Between a truck's battery bay and its nose stands one cross wall, which ties side plates (inner faces ±394 from the middle), sills and a nose deck at height 341. It reaches from 50 above the floor to a roof plate at 1,075. The deck, which the side plates also hold, brings in up to 9.3 kN from the drive wheel.

Fixings, as across/height: controller plate, M6, ±333/803 and 1,027; pump bracket, M8, 127 and 343/520 and 590; battery gate pegs, M8, -370/260 and 790. M5: safety controller 3 and 117/678 and 762; fuses -117 and -23/723 and 767; horn 280/653 and 747; plug 215/968 and 1,032; fan -318/695 and 755.

A sealed 44 mm grommet for power leads sits at 100/945, an 80 x 30 one for hose and harness at 100/76. Yearly need: 1,200.

Twenty-four screws enter this wall, some from the bay and some from the nose. Tapping the plate saves loose nuts on a face that is hidden later. At 8 mm thick, M8 gets one full diameter of thread and M5 and M6 more.

The wall also passes the deck's 9.3 kN on to the side plates, as shear in its own plane, where a flat plate is stiff.

It is S355, laser-cut to 788 x 1,025 and then tapped. The power leads' hole is a plain 44 round, so that a grommet can seal it against battery gas. The lower opening has corners of 12 for its grommet, and lies low, where hose and harness run under the floor.

CAD program (CadQuery, mm):

```python
"""Bulkhead, seen from the nose: x runs across from the truck's middle, y up from the floor, z forward from the bay's face."""

import cadquery as cq

SIDES = (-1, 1)
HALF, SKIN = 400, 6
INSIDE = HALF - SKIN
CLEARANCE = 50
BULKHEAD_T = 8
CONSOLE_Z = 1075
GATE_PEGS = [(-370, z) for z in (260, 790)]
TRUNK_Y = 100
TRUNK_Z = 74
PUMP_AT = (1095, 235)
PUMP_BLOCK = (110, 70)
PUMP_BLOCK_Z = 520
PUMP_Z = PUMP_BLOCK_Z + PUMP_BLOCK[1] / 2
HANGER_PITCH = (216, 70)
PLATE_SCREWS = [(s * 333, z) for s in SIDES for z in (803, 1027)]
POWER_HOLE = (100, 945)
TRUNK_HOLE = (TRUNK_Y, TRUNK_Z + 2)
GROMMETS = {"Power grommet": (44, 44, 22), "Trunk grommet": (80, 30, 12)}  # the opening's width, height and corner
WALL_UNITS = {"Safety controller": (60, 720, 130, 100, 45), "Horn": (280, 700, 80, 110, 40), "Control fuses": (-70, 745, 110, 60, 30)}
PLUG = (215, 1000, 100, 80, 50)  # DIN 43589, 320 A
FAN_SCREWS = [(-318, 695), (-318, 755)]


def grid_of(pitch_x, pitch_y, centre=(0, 0)):
    return [(centre[0] + a * pitch_x / 2, centre[1] + b * pitch_y / 2) for a in SIDES for b in SIDES]


HANGER_SCREWS = grid_of(*HANGER_PITCH, (PUMP_AT[1], PUMP_Z))


def unit_screws(y, z, w, h, d=0):
    """An electrical unit's screws: four on wide ones, two on narrow ones."""
    return grid_of(w - 16, h - 16, (y, z)) if w > 100 else [(y, z + s * (h / 2 - 8)) for s in SIDES]


trunk_w, trunk_h, trunk_r = GROMMETS["Trunk grommet"]
trunk_opening = (
    cq.Workplane("XY", origin=(*TRUNK_HOLE, 0))
    .box(trunk_w, trunk_h, BULKHEAD_T, centered=(True, True, False))
    .edges("|Z")
    .fillet(trunk_r)
)

result = (
    cq.Workplane("XY", origin=(0, CLEARANCE, 0))
    .box(2 * INSIDE, CONSOLE_Z - CLEARANCE, BULKHEAD_T, centered=(True, False, False))
    .cut(trunk_opening)
    .faces(">Z")
    .workplane(origin=(0, 0, 0))
    .pushPoints([POWER_HOLE])
    .hole(GROMMETS["Power grommet"][0])
    .pushPoints(PLATE_SCREWS)
    .hole(6)
    .pushPoints([p for unit in [*WALL_UNITS.values(), PLUG] for p in unit_screws(*unit)] + FAN_SCREWS)
    .hole(5)
    .pushPoints(GATE_PEGS + HANGER_SCREWS)
    .hole(8)
)
```
